A battery pack stands in an open plastic pocket inside a window robot. It must not rattle or leave the pocket, though the robot works upright, in any direction, and is sometimes dropped.

- Datum: the centre of the pocket's floor.
- Pocket: flat floor 21.4 x 39.4 mm, inside corners 0.8 mm in radius, walls 15.5 mm high.
- Pack: 21 x 39 x 30 mm, 52 g, in shrink sleeve, with all edges rounded to 1.5 mm. It stands on its 21 x 39 mm end.
- Room: the pack's top may stand up to 40 mm above the floor.
- The line places the piece by hand, without tools or curing time.
- One per robot, 60,000 a year.

The pocket's walls already hold the pack sideways, so only its foot needs holding and cushioning. Foam with adhesive on both faces does both at once and needs no curing. It is cut on a steel-rule die.

The pad is 20 x 38 mm with 2 mm corners. That leaves 0.7 mm to the pocket's walls on every side, so it drops in by hand without catching, and it still covers the whole flat of the pack's foot, 18 x 36 mm. Over those 648 mm² the pack's 0.5 N is less than 1 kPa on the adhesive. A drop at 50 g would put about 40 kPa on it, which should be tested.

At 2 mm thick it cushions the pack and brings its top to 32 mm, within the room given.

The part in CadQuery (millimetres):

```python
"""Battery pad."""

import cadquery as cq

BATTERY = (21, 39, 30)
BATTERY_PAD_T = 2

pad = (
    cq.Workplane("XY")
    .rect(BATTERY[0] - 1, BATTERY[1] - 1)
    .extrude(BATTERY_PAD_T)
    .edges("|Z")
    .fillet(2)
)

result = pad
```
